Two toothed belts, one on each side, turn a robot's upper arm, and each needs a wheel on the arm; that makes two a year. The belt is T5, 16 mm wide, and calls for 50 teeth. Measured outward from the arm's side face, it runs from 3.7 to 19.7 mm, and the motor's pulley guides it on both edges. A fixed guard surrounds the wheel up to 2.4 mm out, with a hole of 84 mm, and the housing's wall stands 23 mm out. A 12.7 mm axle passes through the centre. The arm offers four M5 threads on a 44 mm circle and solid material for a recess up to 4.3 mm deep. Each wheel passes on 9 N m. The two belts share the load only if both wheels' teeth are in line, and the builder must not be able to get this wrong. The wheels run indoors and stay cool.

Fifty teeth of 5 mm give a pitch radius of 39.8 mm, so 9 N m is a belt pull of 226 N. Spread over half the rim, that suits printed PLA. The wheel lies flat in the printer, with five walls, so that the teeth are solid.

The teeth are 18.5 mm wide for the 16 mm belt. The motor's pulley already guides the belt, so one flange is enough, on the arm's side; at 82 mm across it clears the guard.

Four screws on a 44 mm circle would also let the wheel go on a quarter turn out. That is 12.5 teeth, half a tooth wrong. So a boss of 20 × 24 mm, 4 mm high, fits a matching recess in only two positions. They are half a turn, or 25 whole teeth, apart, and both are right. The screws' heads are sunk below the outer face, away from the housing.

The model, in CadQuery:

```python
"""Shoulder wheel."""

from math import pi, sqrt
import cadquery as cq

FIT = 0.2  # between prints that push together
LEAD_IN = 0.5
CLEAR = 5.5  # M5
CAP_HEAD = 8.5  # ISO 4762: diameter

# T5 belt
PITCH = 5
TEETH = 50
LAND = 0.5  # inside the pitch line
ROOT, TIP, HEIGHT = 2.65, 1.8, 1.2  # tooth: width at the root, at the tip, and height

AXLE_D = 12.7
WHEEL_X = (45, 47.5, 66)
WHEEL_PCD = 44
WHEEL_KEY = (20, 24)  # an oblong boss, so that the two wheels only go on with their teeth in line
GRIP = 12

flange, top = WHEEL_X[1] - WHEEL_X[0], WHEEL_X[2] - WHEEL_X[0]
rim = TEETH * PITCH / (2 * pi)
r = rim - LAND

# A pulley's rim, with a groove toward +x
groove = (
    cq.Workplane("XY")
    .polyline([
        (0.2, ROOT / 2 + 0.15),
        (-HEIGHT - 0.15, TIP / 2 + 0.1),
        (-HEIGHT - 0.15, -TIP / 2 - 0.1),
        (0.2, -ROOT / 2 - 0.15),
    ])
    .close()
    .extrude(top - flange)
    .val()
)
grooves = (
    cq.Workplane("XY", origin=(0, 0, flange))
    .polarArray(r, 0, 360, TEETH)
    .eachpoint(lambda loc: groove.moved(loc))
)
pulley = cq.Workplane("XY", origin=(0, 0, flange)).circle(r).extrude(top - flange).cut(grooves)

key = (
    cq.Workplane("XY", origin=(0, 0, -4))
    .box(*WHEEL_KEY, 4, centered=(True, True, False))
    .faces("<Z")
    .chamfer(LEAD_IN)
)

wheel = (
    cq.Workplane("XZ")
    .polyline([(0, 0), (rim - 1, 0), (rim + 1.2, 0.6), (rim + 1.2, 1), (rim - 0.5, flange), (0, flange)])
    .close()
    .revolve(360, (0, 0), (0, 1))
    .union(pulley)
    .union(key)
)

heads = WHEEL_PCD / sqrt(2)
wheel = (
    wheel.faces(">Z")
    .workplane(origin=(0, 0, 0))
    .hole(AXLE_D + FIT)
    .polarArray(25, 0, 360, 4)
    .hole(18)
    .rarray(heads, heads, 2, 2)
    .cboreHole(CLEAR, CAP_HEAD + 1, top - GRIP)
)

result = wheel
```
